The front of a wound stator needs a cap that keeps the wire off the steel edges. Heights are from the stack's front face, and radii from the axis.
- Stack: 26 mm bore; twelve teeth 3.2 mm wide; slots that end at radius 21.7 mm, with mouths of 2.1 mm. Two 1.5 mm holes lie at radius 22.8 mm, at ±60° from the first tooth.
- Slot liners stand 1 mm out of the stack.
- Coils: 0.8 mm wire in two layers. The first layer bends round each tooth between heights of 2.8 and 3.6 mm, from radius 14.85 to 21.6 mm. It must not slip inward, where a 25 mm rotor turns.
- The housing slides over the cap afterwards, with a pin whose tip is at radius 23.75 mm.
- Height available: 5.5 mm.
- Up to 120 °C, then impregnated with resin. It should not feed a flame.
- 20,000 a year.

Heat, resin and flame resistance point to PBT-GF30 V0, injection-moulded and parted at the face that lies on the stack.

A plate 1.5 mm thick repeats the slots, so the liners end inside it and no bare steel edge meets the wire. On each tooth a saddle rises to 2.7 mm, just under the first layer's bend, and supports it. At the bore a fence 1.2 mm thick and 4 mm high stands above that layer and keeps it away from the rotor. The cap's own bore is 26.4 mm, a little behind the steel.

A skirt round the outside, also 1.2 mm thick and 4 mm high, separates the coils from the housing. It is 47 mm across, which lets the pin pass with 0.25 mm to spare. Two 1.3 mm pegs, 1.5 mm long, set the angle. They are not opposite each other, so the cap fits one way only. Skirt, fences, saddles and pegs have 0.5° to 2° of draft.

CAD program (build123d, mm):

```python
"""End insulator. Caps the stack's front; it passes under the housing's pin."""

import math
from build123d import *

DRAFT_IN = 3
SLOTS = 12
SLOT_ANGLE = 360 / SLOTS
STATOR_BORE = 26
NEEDLE_W = 1.6  # the winder's needle
TOOTH_W, SLOT_MOUTH, SLOT_R = 3.2, NEEDLE_W + 0.5, 0.65
SHOE_TIP, SHOE_BACK, SLOT_FLOOR = 13.7, 14.3, 21.7  # from the axis
STACK_HOLE_AT = 22.8
INSULATOR_D, INSULATOR_BORE, INSULATOR_T = 47, 26.4, 1.5
FENCE_T, FENCE_H = 1.2, 4
SADDLE_W, SADDLE_H = 1.2, 2.7
PEG_D, PEG_H = 1.3, 1.5
MOULD_DRAFT, SKIRT_DRAFT = 1, 0.5
FROM_AXIS = (Align.MIN, Align.CENTER)


def slope(angle):
    return math.tan(math.radians(angle))


def turned(x, y, angle):
    c, s = math.cos(math.radians(angle)), math.sin(math.radians(angle))
    return x * c - y * s, x * s + y * c


STACK_HOLES = [turned(STACK_HOLE_AT, 0, tooth * SLOT_ANGLE) for tooth in (2, -2)]


def slot_half(x):
    """Half the width of a slot between two parallel-sided teeth, x from the axis."""
    return x * slope(SLOT_ANGLE / 2) - TOOTH_W / 2 / math.cos(math.radians(SLOT_ANGLE / 2))


def slot_corners():
    """Corners (x, y, radius) of the slot that lies along x."""
    side = [(STATOR_BORE / 2 - 1, SLOT_MOUTH / 2, 0.3), (SHOE_TIP, SLOT_MOUTH / 2, 0.3),
            (SHOE_BACK, slot_half(SHOE_BACK), SLOT_R), (SLOT_FLOOR, slot_half(SLOT_FLOOR), SLOT_R)]
    return [(x, -y, r) for x, y, r in side] + side[::-1]


def rounded(corners):
    """A sketch from corners (x, y, radius)."""
    with BuildSketch() as outline:
        Polygon(*[(x, y) for x, y, _ in corners], align=None)
        for x, y, r in corners:
            if r:
                fillet(outline.vertices().sort_by_distance((x, y, 0))[0], r)
    return outline.sketch


def half_section(points):
    """A sketch to revolve about z, from points (diameter, z)."""
    with BuildSketch(Plane.XZ) as profile:
        Polygon(*[(d / 2, z) for d, z in points], align=None)
    return profile.sketch


def drafted_ring(inside, outside, z, height, draft_in=DRAFT_IN, draft_out=DRAFT_IN):
    """The section of a cast or moulded ring that stands on z; a negative height hangs from it."""
    lean_in, lean_out = (2 * abs(height) * slope(a) for a in (draft_in, draft_out))
    return half_section([(inside, z), (outside, z), (outside - lean_out, z + height), (inside + lean_in if inside else 0, z + height)])


outside = INSULATOR_D
skirt_bore = INSULATOR_D - 2 * FENCE_T
skirt_h = FENCE_H

plate = Plane.XY.offset(INSULATOR_T)
fence_at = INSULATOR_BORE / 2 + 0.2
with BuildPart() as cap:
    with BuildSketch():
        Circle(outside / 2)
        Circle(INSULATOR_BORE / 2, mode=Mode.SUBTRACT)
        with PolarLocations(0, SLOTS, SLOT_ANGLE / 2):
            add(rounded(slot_corners()), mode=Mode.SUBTRACT)
    extrude(amount=INSULATOR_T)
    revolve(drafted_ring(skirt_bore, outside, INSULATOR_T, skirt_h - INSULATOR_T, SKIRT_DRAFT, SKIRT_DRAFT))
    with BuildSketch(plate):
        with PolarLocations(fence_at, SLOTS):
            Rectangle(FENCE_T, TOOTH_W - 0.2, align=FROM_AXIS)
    extrude(amount=FENCE_H - INSULATOR_T, taper=MOULD_DRAFT)
    with BuildSketch(plate):
        with PolarLocations(fence_at + FENCE_T / 2, SLOTS):
            Rectangle(skirt_bore / 2 - fence_at, SADDLE_W, align=FROM_AXIS)
    extrude(amount=SADDLE_H - INSULATOR_T, taper=MOULD_DRAFT)
    with BuildSketch():
        with Locations(*STACK_HOLES):
            Circle(PEG_D / 2)
    extrude(amount=-PEG_H, taper=2 * MOULD_DRAFT)

result = cap.part
```
